Front and rear legs of our 5 m machine bed need joining near the floor. There are four pairs of legs, so 160 ties a year.

The legs are 75 x 40 x 5 mm steel channels whose flange edges face each other across a 600 mm gap. Low rails of the same channel run lengthwise from at least one side of each leg. Their top faces are 280 mm above the floor, and the edges of their 5 mm top flanges are in line with the leg's.

The ties are also the lifting points. Slings go round all four, through the 100 mm gap between the low rails' top and a sheet floor above. Allow 1,500 kg for the machine. A stiff bed may hang on only two ties, with the sling at mid-span, and they must not yield.

The infeed's 4 mm end plate is bolted across the outer side of the entry legs, and shuts the space between them from 210 mm above the floor upward.

On the entry tie an earth wire ends in an M6 ring, 420 mm from the front leg's inner edge.

Lifting decides the section. If the two inner or the two outer ties take the machine, each carries 1,500 x 9.81 / 2 = 7,360 N at the middle of 600 mm, or 1,104 N m. The legs' 75 x 40 x 5 channel, laid flat, has a section modulus of about 3,900 mm³ and would reach 282 MPa, past the yield of S235. A 100 x 50 x 5 channel has 6,300 mm³ and stays at 175 MPa. With all four sharing, it is half that.

The first and third ties, 3,400 mm apart, are a worse pair. With the weight over the bed's middle, 2,525 mm from the first, the third carries 14,715 x 2,525 / 3,400 = 10,930 N, or 1,640 N m. That is 260 MPa, and the channel would yield. So the tie is a 100 x 50 x 5 tube in S235. With its rounded corners it has about 21,000 mm³ and stays at 78 MPa.

No sling passes round the entry tie while the infeed is on, as the infeed's end plate lies flat against it. A tie set further in would let one through, but the infeed would then hang from that 4 mm plate. The infeed must come off before the machine is lifted, and its cables must be drawn back from over the tie. Both steps are asked for at the head of the lifting instructions, and on a sign at the entry legs.

The tube lies flat, its top level with the low rails. One side wall lines up with a flange of the leg. The other side stands 25 mm past the leg and meets the rail's top flange, so each end is welded to both.

The ties are sawn square to 600 mm. The M6 thread for the earth bolt goes through the 5 mm top wall. All four have it, which keeps them one part.

CAD program (FreeCAD, mm):

```python
"""Low tie. Its top lies at z = 0, level with the low rails; it butts on their top flanges and on the legs.

y = 0 is the front legs' outer face, so the tie begins at their inner edge, y = 40.
"""

import FreeCAD as App
import Part
from FreeCAD import Vector

DOWN = Vector(0, 0, -1)
BED_L = 5150
BED_W = 680
CHANNEL_W, CHANNEL_D, CHANNEL_T = 75, 40, 5
END_BAY = 1675
LEG_X = [-CHANNEL_W / 2, -CHANNEL_W / 2 - END_BAY, CHANNEL_W / 2 + END_BAY - BED_L, CHANNEL_W / 2 - BED_L]
LOW_RAIL_Z = 205
LOW_TIE_W, LOW_TIE_H, LOW_TIE_T = 100, 50, 5  # a tube laid flat, flush with one flange of its legs
LOW_TIE_X = [x + s * (LOW_TIE_W - CHANNEL_W) / 2 for x, s in zip(LEG_X, (-1, 1, -1, 1))]
POST_Z = LOW_RAIL_Z + CHANNEL_W
INFEED_REAR = 470
INFEED_RAIL_Z = 252
EARTH_BOLTS = [(x, INFEED_REAR - 22, INFEED_RAIL_Z + CHANNEL_W) for x in (540, 290)] + [(LOW_TIE_X[0], 460, POST_Z)]


def bar(inset):
    """All that lies so far inside the tube's four faces, over the tie's full length. The tube's corner radii are left off"""
    corner = Vector(inset - LOW_TIE_W / 2, CHANNEL_D, inset - LOW_TIE_H)
    return Part.makeBox(LOW_TIE_W - 2 * inset, BED_W - 2 * CHANNEL_D, LOW_TIE_H - 2 * inset, corner)


part = bar(0).cut(bar(LOW_TIE_T))
part = part.cut(Part.makeCylinder(6 / 2, LOW_TIE_T, Vector(0, EARTH_BOLTS[2][1], 0), DOWN))

result = part
Part.show(result)
```
